The fold-up lid of a rack console needs its screen-side shell; panel, buttons and hinges mount on it. 3,000 a year. Lid shut: x from centre, y from the rack face, z from the unit's underside.

Key tops are at z 21 and the lid's outside may reach z 43.5. The deck's side walls stand at x ±202.1. The panel module is 398 × 233 × 6, centred at y 197, picture 382 × 215, on foam that is 2 mm thick when squeezed. Five buttons, 10 × 6, stand at 17.8 pitch, y 354.4, with a 3 mm light at x −53.5.

Hinge leaves lie inside the side walls, outer faces at x ±199.8, with M3 threads at y 303, 333, 363, z 36.5; each passes 4 N m. Behind y 371 the hinges need the space outside x ±196.5. The back cover, inside the same walls, has M3 threads at y 45, 165, 285, z 36.5. It reaches back to y 401 and forms a hollow front bar, out to x ±209 and down to z 2, open toward y 21, which this part closes. A handle in the bar is screwed from behind at x ±57, z 12.75.

I start from the face, since keys and panel fix it: z 22, one millimetre above the caps. The shell is 1.0 mm DC01 steel, turret-punched, bent, brushed and powder coated.

The window is 385 × 218, showing 1.5 mm round the picture and leaving at least 6.5 mm of module edge for the foam. Clamps and button board sit on seven studs welded behind the face, so no screw shows beside the screen.

The side walls fold up at x ±200.8, which leaves 1.3 mm to the deck. Screw heads would foul there, so all twelve side screws are countersunk. The hinge screws span 60 mm: 4 N m makes about 67 N at the outer ones, in shear.

The walls stop at y 371, and the face narrows to x ±196.3 behind it, to free the hinges. At y 21 the sheet turns down to z 3.3 and closes the front bar, but for a slot at each end. Outside the side walls the sheet reaches up only to z 19, and above it 7.2 × 23.5 mm stays open. So the bar is not closed as drawn. Each slot needs an L-shaped plate of the same sheet, spot-welded to the rear of the turned-down flange before coating: its foot, x 190 to 207.5 and z 4 to 19, takes two welds, and its upright, x 201 to 207.5, reaches z 42. The flange itself carries the two countersunk handle screws.

The part in CadQuery (millimetres):

```python
"""Bezel."""

import cadquery as cq

HEIGHT = 43.5
THIN = 1
BREAK = 0.25  # cut edges that a hand meets are broken so far
LIGHT_HOLE = 4
LID_X = 200.8
LID_FACE = 22
LID_FOOT = 401
LID_NOTCH = (196.3, 371)
BAR_X, BAR_Y, BAR_Z = 209, (2, 21), 2
BAR_MID = (BAR_Z + HEIGHT) / 2
SCREEN_Y = 197
WINDOW = (385, 218)
LID_SCREWS = (45, 165, 285)
LID_SCREW_Z = 36.5
BUTTON, BUTTON_Y, BUTTON_XS, POWER_LIGHT_X = (10, 6), 354.4, [17.8 * i for i in range(-2, 3)], -53.5
HANDLE_BOSSES = ((-57, -10), (57, -10))
ARM_SCREWS = (303, 333, 363)


def about(middle, size):
    return middle - size / 2, middle + size / 2


def block(x, y, z):
    return cq.Workplane(origin=(x[0], y[0], z[0])).box(x[1] - x[0], y[1] - y[0], z[1] - z[0], centered=False)


def brushed(sheet):
    """The piece with its cut edges broken along both faces of the sheet, through every bend; round holes stay square."""
    solid = sheet.val()
    skin, arrises = sorted(solid.Faces(), key=lambda f: f.Area())[-2:], []
    for face in skin:
        for edge in face.Edges():
            start, middle, end = [edge.positionAt(t) for t in (0, 0.5, 1)]
            other = next(f for f in edge.ancestors(solid, "Face") if not f.isSame(face))
            normal = face.normalAt(start)
            if normal.dot(other.normalAt(start)) > 0.99:
                if not any(other.isSame(f) for f in skin):
                    skin.append(other)
            elif not edge.IsClosed():
                if edge.geomType() == "LINE":
                    path = cq.Edge.makeLine(start, end)
                else:
                    path = cq.Edge.makeThreePointArc(start, middle, end)
                plane = cq.Plane(start, normal, path.tangentAt(0))
                arrises.append(cq.Workplane(plane).polygon(4, 2 * BREAK).sweep(path).val())
    return cq.Workplane(obj=solid.cut(*arrises).clean())


def countersinks(sheet, plane, points, t):
    return sheet.copyWorkplane(cq.Workplane(plane)).pushPoints(points).cskHole(3.5, 4.9, 90, depth=t)


face, y = (LID_FACE, LID_FACE + THIN), BAR_Y[1]
foot = BAR_Z + THIN + 0.3

# lid with its two side flanges
sides = (y + 2, LID_NOTCH[1])
bezel = block((-LID_X, LID_X), sides, (LID_FACE, HEIGHT - 0.5)).edges("|Y and <Z").fillet(2 * THIN)
bezel = bezel.cut(
    block((-LID_X + THIN, LID_X - THIN), sides, (face[1], HEIGHT - 0.5)).edges("|Y and <Z").fillet(THIN)
)

# front flange, bent down from the lid
notch = (-LID_NOTCH[0], LID_NOTCH[0])
front = block(notch, (y - THIN, LID_FOOT), (foot, face[1])).edges("|X and <Y and >Z").fillet(2 * THIN)
front = front.cut(block(notch, (y, LID_FOOT), (foot, LID_FACE)).edges("|X and <Y and >Z").fillet(THIN))
bezel = bezel.union(front)
bezel = bezel.union(block(about(0, 2 * BAR_X - 3), (y - THIN, y), (foot, LID_FACE - 3)))

# screen window, buttons and power light
bezel = bezel.cut(block(about(0, WINDOW[0]), about(SCREEN_Y, WINDOW[1]), face))
buttons = (
    cq.Workplane(origin=(0, 0, LID_FACE))
    .pushPoints([(x, BUTTON_Y) for x in BUTTON_XS])
    .box(BUTTON[0] + 0.5, BUTTON[1] + 0.5, THIN, centered=(True, True, False))
    .edges("|Z")
    .fillet(1.5)
)
bezel = bezel.cut(buttons)
bezel = bezel.cut(
    cq.Workplane(origin=(POWER_LIGHT_X, BUTTON_Y, LID_FACE)).circle(LIGHT_HOLE / 2).extrude(THIN)
)

# countersunk screw holes
bezel = countersinks(
    bezel, cq.Plane.named("ZX", (0, y, 0)), [(BAR_MID + z, x) for x, z in HANDLE_BOSSES], THIN
)
for s in (-1, 1):
    side = cq.Plane((s * LID_X, 0, 0), (0, 1, 0), (s, 0, 0))
    bezel = countersinks(bezel, side, [(v, s * LID_SCREW_Z) for v in LID_SCREWS + ARM_SCREWS], THIN)

result = brushed(bezel)
```
